In the spring drive of a 12 kV circuit breaker, a bought one-way clutch bearing (25 mm bore, 52 mm outside, 15 mm wide) drags a brake drum whenever the charging shaft swings back, and this part joins shaft and clutch at up to 32 N m. Counted from a shoulder on the shaft, a ground 20 mm journal lies inboard and a hexagon, 17.03 mm across flats and 19.4 mm over its corners, outboard; a bearing housing ends 6 mm inboard, the clutch reaches from 5.5 mm inboard to 9.5 mm outboard, and a crank bolted to the shaft's end clamps the part from 10 mm outboard. It works in greased surroundings indoors at -25 to +40 °C for 10,000 operations, and 1,500 are needed a year.

The part has to centre the clutch on the shaft and pass 32 N m through a wall of about 2.5 mm. It is turned from 16MnCr5, broached, hardened and ground.

The inner 5.5 mm is bored to 20.04 mm and centres on the journal. The outer 10 mm is a hexagon of 17.1 mm, which has more play and only drives. The step between them seats on the shaft's shoulder. In a plain corner a grinding wheel would leave a radius, and one of 0.3 mm would ride on the journal's edge and hold the step about 0.2 mm off the shoulder. So the bore has an undercut at the step, 1.5 mm wide and 0.2 mm deep, in which the wheel runs out. It is turned with a nose radius of 0.2 mm, which stays clear of the journal's edge. Between undercut and chamfer, 3.7 mm of the bore is left to centre the sleeve. The wall at the undercut is 2.3 mm, and 32 N m puts a shear stress of only about 19 MPa on it. Because the bore is wider than the hexagon's corners, a broach can pass right through. Radii of 0.6 mm in those corners avoid sharp notches in the hardened steel.

The outside is 25.02 mm, 0.02 mm over the clutch's bore, so that a press fit carries the torque; its grip is still to be tested. At 15.5 mm long, the sleeve stands 0.5 mm proud of the clutch, so the crank clamps the sleeve and not the bearing's ring.

The model, in build123d:

```python
"""Freewheel sleeve. x runs outboard along the shaft, whose shoulder lies at x = 63.5."""

import math
from build123d import *

def heading(start, end):
    return math.degrees(math.atan2(end[1] - start[1], end[0] - start[0]))


def width(span):
    return span[1] - span[0]


AXIS = (0, 0)
RUN = 0.04  # added to the bore that centres on the journal
SLIP = 0.1  # added to the sleeve's hexagon, so that it slides on by hand
UNDERSIZE = 0.02  # by which the clutch's bore is smaller than the sleeve's outside
LEAD_IN, EDGE = 0.5, 0.3  # how far the sleeve stands proud of the clutch, and its chamfers
UNDERCUT = (0.2, 1.5)  # depth and width, where the grinding wheel runs out at the step
NEEDLE_BEARING = (20, 26, 12)  # HK2012: bore, outside, width
FREEWHEEL = (25, 52, 15)  # CSK25: sprags with a ball bearing of their own, rated 85 N m; its wide play (C5) allows for the press fits that carry the torque
MAIN = (60, 134)
ROD = (67, 381)
SPRING_X = (-114, 129)
DEAD_CENTRE = heading(MAIN, ROD)
CRANK_REACH = 55.5
CRANK_X = (SPRING_X[0] + CRANK_REACH, SPRING_X[1] - CRANK_REACH)  # the hubs' inner faces
JOURNAL = NEEDLE_BEARING[0]
END_HEX = 17
DRIVE_HEX_R = 0.6
FREEWHEEL_X = CRANK_X[1] - LEAD_IN - FREEWHEEL[2]
SLEEVE_SEAT = 63.5  # the sleeve is centred on the journal's end, and the right crank clamps it on this shoulder


def side(x=0):
    return Plane.YZ.offset(x)


def boss(d, span, *places, mode=Mode.ADD):
    with BuildSketch(side(span[0])) as circles:
        with Locations(*(places or [AXIS])):
            Circle(d / 2)
    extrude(circles.sketch, amount=width(span), mode=mode)


def bore(d, span, *places):
    boss(d, span, *places, mode=Mode.SUBTRACT)


def hexagon(flats, span, mode=Mode.ADD, angle=DEAD_CENTRE, corner=0):
    with BuildSketch(side(span[0])) as section:
        RegularPolygon(flats / 2, 6, major_radius=False, rotation=angle)
        if corner:
            fillet(section.vertices(), corner)
    extrude(section.sketch, amount=width(span), mode=mode)


def rims(piece, d, *faces):
    """The round edges of this diameter at these x."""
    return piece.edges().filter_by(GeomType.CIRCLE).filter_by(lambda edge: any(math.dist((2 * edge.radius, edge.arc_center.X), (d, x)) < 0.001 for x in faces))


def stepped(start, *steps, hole=0, lead_in=LEAD_IN):
    """Half the section of a turned piece on the x axis; a step is its diameter and the x at which it ends."""
    corners, x = [(start, hole / 2)], start
    for d, end in steps:
        corners += [(x, d / 2), (end, d / 2)]
        x = end
    with BuildSketch() as section:
        Polygon((x, hole / 2), *dict.fromkeys(corners[::-1]), align=None)
        if lead_in:
            chamfer([section.vertices().group_by(Axis.X)[k].sort_by(Axis.Y)[-1] for k in (0, -1)], lead_in)
        if lead_in and hole:
            chamfer(section.vertices().group_by(Axis.Y)[0], EDGE)
    return section.sketch


with BuildPart() as sleeve:
    revolve(stepped(FREEWHEEL_X, (FREEWHEEL[0] + UNDERSIZE, CRANK_X[1]), lead_in=EDGE), Axis.X)
    bore(JOURNAL + RUN, (FREEWHEEL_X, SLEEVE_SEAT))
    chamfer(rims(sleeve, JOURNAL + RUN, FREEWHEEL_X), EDGE)
    bore(JOURNAL + RUN + 2 * UNDERCUT[0], (SLEEVE_SEAT - UNDERCUT[1], SLEEVE_SEAT))  # lets the step seat on the shaft's shoulder
    hexagon(END_HEX + SLIP, (SLEEVE_SEAT, CRANK_X[1]), Mode.SUBTRACT, corner=DRIVE_HEX_R)

result = sleeve.part
```
